- Joins the wheel axle of a tug's drive module to its swivel bearing and drives the angle encoder.
- Datum: swivel axis; z 0 is the underside, 138 mm above the floor.
- Bearing above, lower face at z 14: inner ring 55 mm bore, up to 82 mm across, M5 threads on a 65 mm circle every 45°. The outer ring, to 120 mm, stands still.
- Two axle lugs below, 10 mm thick, centred at x ±22: M6 threads at y ±26, 4 mm dowels at y ±35.
- Encoder gear: module 1.5, 26 teeth, 10 mm wide from z 1, axis 97.5 mm away.
- An 8 mm stop peg stands up at x −69, y 0.
- Motor cables pass through the middle in a 44 mm sleeve.
- Loads: 1,150 N upward; 800 N of braking force at the floor.
- Required: 240 a year.

One turned disc of C45 does all the jobs, so the bearing, teeth and lugs share one axis. The encoder gear's distance calls for 2 × 97.5 / 1.5 − 26 = 104 teeth, hobbed on a 12 mm high rim, 159 mm across.

Inside the rim an 81 mm land rises 2 mm more. It carries the inner ring but keeps the rim clear of the fixed outer one. A 54.97 mm spigot centres the ring, and the 44 mm bore takes the cable sleeve.

Braking tips the lugs with 800 N × 138 mm = 110 N m. Across screw rows 44 mm apart, that is about 1,250 N a screw, easy for M6. Their heads sink 7 mm into the top, under the bearing, and 7 mm of steel stays below them. Four M5 holes serve the ring; the lugs cover the other four threads. The dowel holes are blind, and the peg's seat is reamed to 7.97 mm for a press fit.

The part in CadQuery (millimetres):

```python
"""Swivel hub. Here z is measured from the floor, so the underside, the brief's z 0, lies at z 138."""

from math import acos, cos, degrees, pi, radians, sin, tan
import cadquery as cq


def polar(r, angle):
    return (r * cos(radians(angle)), r * sin(radians(angle)))


def ring(d, count):
    return [polar(d / 2, 360 * k / count) for k in range(count)]


def corners(x, y):
    return [(i * x, j * y) for i in (-1, 1) for j in (-1, 1)]


CLEAR = {2: 2.4, 3: 3.4, 4: 4.5, 5: 5.5, 6: 6.6, 8: 9, 10: 11}
PEG_SEAT_D = 7.97  # undersize reamer for a hardened 8 mm dowel
BACKLASH = 0.08
LUG_X = 17
LUG_T = 10
LUG_SCREWS = corners(LUG_X + LUG_T / 2, 26)
LUG_DOWELS = corners(LUG_X + LUG_T / 2, 35)
HUB_Z, HUB_T, RING_Z, LUG_SCREW_SEAT = 138, 12, 152, 145
HUB_BORE = 44
SWIVEL_RING, RACE_D = (55, 120, 15), 82  # crossed roller ring RU85
INNER_TAPS = ring(65, 8)
INNER_SCREWS = INNER_TAPS[::2]  # the lugs cover the other four
ANGLE_MODULE = 1.5
HUB_TEETH = 104
PEG_R = 69
CHAMFER = 0.5
DOWEL_DEPTH = 8


def blind_hole(d, depth):
    """A drilled hole with its point, up from the origin."""
    return (
        cq.Workplane("XZ")
        .polyline([(0, 0), (d / 2, 0), (d / 2, depth), (0, depth + d / 2 / tan(radians(59)))])
        .close()
        .revolve(360, (0, 0), (0, 1))
    )


def toothed_ring(module, count, bore, z, thickness):
    """Involute spur teeth at 20 degrees, the first on +x."""
    pitch = module * count / 2
    base, root, tip = pitch * cos(radians(20)), pitch - 1.25 * module, pitch + module
    middle = (root + tip) / 2

    def involute(r):
        return tan(acos(base / r)) - acos(base / r)

    def half(r):
        return degrees((pi * module / 2 - BACKLASH) / 2 / pitch + involute(pitch) - involute(r))

    gear = cq.Workplane("XY", origin=(0, 0, z)).circle(bore / 2).moveTo(*polar(root, -half(root)))
    for k in range(count):
        a = 360 * k / count
        gear = (
            gear.threePointArc(polar(middle, a - half(middle)), polar(tip, a - half(tip)))
            .threePointArc(polar(tip, a), polar(tip, a + half(tip)))
            .threePointArc(polar(middle, a + half(middle)), polar(root, a + half(root)))
            .threePointArc(polar(root, a + 180 / count), polar(root, a + 360 / count - half(root)))
        )
    return gear.close().extrude(thickness)


def make_swivel_hub():
    bore_r = HUB_BORE / 2
    race_r = (RACE_D - 1) / 2
    spigot_r = (SWIVEL_RING[0] - 0.03) / 2
    top = RING_Z + 3
    hub = (
        cq.Workplane("XZ")
        .polyline([
            (race_r, HUB_Z),
            (race_r, RING_Z),
            (spigot_r, RING_Z),
            (spigot_r, top - CHAMFER),
            (spigot_r - CHAMFER, top),
            (bore_r + CHAMFER, top),
            (bore_r, top - CHAMFER),
            (bore_r, HUB_Z + CHAMFER),
            (bore_r + CHAMFER, HUB_Z),
        ])
        .close()
        .revolve(360, (0, 0), (0, 1))
        .union(toothed_ring(ANGLE_MODULE, HUB_TEETH, RACE_D - 1, HUB_Z, HUB_T))
    )
    hub = (
        hub.copyWorkplane(cq.Workplane("XY", origin=(0, 0, RING_Z)))
        .pushPoints(INNER_SCREWS)
        .hole(CLEAR[5])
        .pushPoints(LUG_SCREWS)
        .cboreHole(CLEAR[6], 10.5, RING_Z - LUG_SCREW_SEAT)
        .pushPoints([(-PEG_R, 0)])
        .hole(PEG_SEAT_D)
    )
    dowel_hole = blind_hole(4.02, DOWEL_DEPTH + 1)
    for x, y in LUG_DOWELS:
        hub = hub.cut(dowel_hole.translate((x, y, HUB_Z)))
    return hub


result = make_swivel_hub()
```
